A pair of uprights forms the mast of an indoor robot and carries its computers, speakers and screen.

- Datum: the top of the lower deck. The upper deck's underside is at 643 mm. Both are 4 mm steel, with M5 screws 10 mm ahead of and behind the upright's axis, reaching 8 mm into it.
- Units are fixed with M5 screws on the front and back faces, 20 mm from the axis, and on the outboard face, 10 mm from it. Their heights must stay free to change.
- Brackets are set to height on 4 mm pins that stand out of the outboard face, at 206, 303, 543 and 599 mm, midway between front and back.
- Load: 46 N backward at 621 mm on each upright; the top should move less than 2 mm.
- Room temperature, dry.
- 600 a year.

Fixing points that may move ask for slots, not drilled holes, and the faces lie 20 mm and 40 mm apart. Stock 20 × 40 aluminium profile gives both, so the part is sawn to 643 mm and needs no forming tool.

The 40 mm side runs fore and aft, the way the load pushes. The foot sees 46 × 0.621 = 28.6 N m. The section's second moment is about 49,000 mm⁴, which gives 12 MPa and about 1.1 mm of bending at the load.

The profile's two core holes lie 10 mm from the axis, where the deck screws come; they are tapped M5, 12 mm deep, at both ends. If one screw took the whole foot moment about the far edge, 30 mm away, it would pull 950 N, which 8 mm of thread holds.

The four 4 mm pin holes run across the middle of the section. Bending stress is nil there, so they cost almost no strength.

CAD program (CadQuery, mm):

```python
"""Pillar."""

import cadquery as cq

LIDAR_DECK_Z, LIDAR_DECK_T = 143, 4
WAIST_Z = 355
NECK_DECK_Z = 790
LIDAR_DECK_TOP = LIDAR_DECK_Z + LIDAR_DECK_T
CELL = 20
SLOTS = (-CELL / 2, CELL / 2)
STRAP_Z = (470, 710)
STRAP_HALF = 18
BRACKET_Z = 766
DATUM_D = 4
DATUM_Z = [z - DATUM_D / 2 for z in (WAIST_Z, *[z - STRAP_HALF for z in (*STRAP_Z, BRACKET_Z)])]

PILLAR_L, PILLAR_TAP = NECK_DECK_Z - LIDAR_DECK_TOP, 12
T_SLOT = [(3.1, 0), (3.1, 1.8), (5.5, 1.8), (5.5, 3.4), (2.4, 6.5)]  # half a slot: across, deep


def pillar_section():
    """The profile's outline and its hollow, as polygons."""
    slot, h = [(-u, d) for u, d in T_SLOT] + T_SLOT[::-1], CELL / 2
    half = [(-h + 1, -CELL), *[(u, d - CELL) for u, d in slot], (h - 1, -CELL), (h, 1 - CELL), *[(h - d, y + u) for y in SLOTS for u, d in slot], (h, CELL - 1)]
    return half + [(-x, -y) for x, y in half], [(8.2, -2.7), (8.2, 2.7), (5.5, 2.7), (2.2, 6), (-2.2, 6), (-5.5, 2.7), (-8.2, 2.7), (-8.2, -2.7), (-5.5, -2.7), (-2.2, -6), (2.2, -6), (5.5, -2.7)]


outside, hollow = pillar_section()
bores = [(0, y) for y in SLOTS]

datums = (
    cq.Workplane("YZ")
    .pushPoints([(0, z - LIDAR_DECK_TOP) for z in DATUM_Z])
    .circle(DATUM_D / 2)
    .extrude(CELL, both=True)
)

pillar = (
    cq.Workplane("XY")
    .polyline(outside).close()
    .polyline(hollow).close()
    .pushPoints(bores).circle(4.2 / 2)
    .extrude(PILLAR_L)
    .faces("<Z").workplane(origin=(0, 0, 0)).pushPoints(bores).hole(5, PILLAR_TAP)
    .faces(">Z").workplane(origin=(0, 0, PILLAR_L)).pushPoints(bores).hole(5, PILLAR_TAP)
    .cut(datums)
)

result = pillar
```
